This screw sets the height of a welding torch over the pipe. It stands in a channel between two end caps and is turned by a knob.

Heights in mm from the lower cap's inner face:
- The caps' inner faces lie at 0 and 96, and each cap is 8 thick
- In each cap a steel thrust ring, 8 x 14, lies flush with the inner face, with a plain bush of bore 8 behind it
- Knob: bore 8, from 104.5, 13 deep, with a 3 mm cross pin at 110
- The nut is 15 outside and 16 long; its thread is made to suit the screw

Needs:
- At most 2 mm of height a turn
- The carriage travels right round the pipe, so the head's 50 N pulls either way. It mustn't creep, and there is no brake.
- 200 N when wound against an end
- 300 a year

Holding without a brake decides the thread. M12 with its 1.75 mm pitch has a lead angle of atan(1.75 / (π × 10.86)) = 2.9°. Even at 0.1 friction the friction angle is 5.7°, so the head stays put in either direction. M12 also leaves the nut a wall of 1.5 mm.

I turn it from C45 against the tailstock, with a centre hole in the knob's end, and cut the lower journal in soft jaws.

The thread fills the channel from 0.05 to 95.95, and its two ends are the thrust shoulders. Each has 0.05 mm of play to its ring. The ends are chamfered to 10 mm, which leaves a ring of 28 mm² on the 8 mm bore: 200 N gives 7 MPa.

Both journals are 7.95 mm. The lower one stops 0.5 mm inside its cap. The upper one runs on into the knob, with a 2.98 mm cross hole that grips the pin.

CAD program (CadQuery, mm):

```python
"""Lead screw. M12; its lead angle of 3 degrees holds the head overhead."""

import math
import cadquery as cq

RUN = 0.05
LEAD_IN = 0.5
CENTRE_D = 3
SEAT = 0.02  # a hole for a bearing or a pressed pin is this much under size
SHAFT_D = 8
KNOB_BORE = 13
KNOB_PIN = 5.5
KNOB_GAP = 0.5
SLIDE_L = 96
SLIDE_CAP_T = 8
SCREW_M = 12
THRUST_PLAY = 0.05
PIN_D = 3


def turned(profile):
    """Revolves the points (radius, z) about Z."""
    return cq.Workplane("XZ").polyline(profile).close().revolve(360, (0, 0, 0), (0, 1, 0))


def centre_hole(z):
    return turned([(0, z), (CENTRE_D / 2, z), (0, z - CENTRE_D / 2 / math.tan(math.radians(30)))])


def solid(profile):
    """An outer profile closed along the axis."""
    return [(0, profile[0][1]), *profile, (0, profile[-1][1])]


def journal(d, z0, z1):
    """A running diameter from its shoulder at z0 to its chamfered end at z1."""
    r = (d - RUN) / 2
    return [(r, z0), (r, z1 - math.copysign(LEAD_IN, z1 - z0)), (r - LEAD_IN, z1)]


HEIGHT_KNOB_Z = SLIDE_L + SLIDE_CAP_T + KNOB_GAP
THREAD_FROM, THREAD_TO = THRUST_PLAY, SLIDE_L - THRUST_PLAY
LEAD_SCREW_PROFILE = [
    *journal(SHAFT_D, THREAD_FROM, 0.5 - SLIDE_CAP_T)[::-1],
    (SCREW_M / 2 - 1, THREAD_FROM),
    (SCREW_M / 2, THREAD_FROM + 1),
    (SCREW_M / 2, THREAD_TO - 1),
    (SCREW_M / 2 - 1, THREAD_TO),
    *journal(SHAFT_D, THREAD_TO, HEIGHT_KNOB_Z + KNOB_BORE - 1),
]

pin_hole = (
    cq.Workplane("YZ", origin=(0, 0, HEIGHT_KNOB_Z + KNOB_PIN))
    .circle((PIN_D - SEAT) / 2)
    .extrude(SHAFT_D / 2, both=True)
)

screw = (
    turned(solid(LEAD_SCREW_PROFILE))
    .cut(pin_hole)
    .cut(centre_hole(LEAD_SCREW_PROFILE[-1][1]))
)

result = screw
```
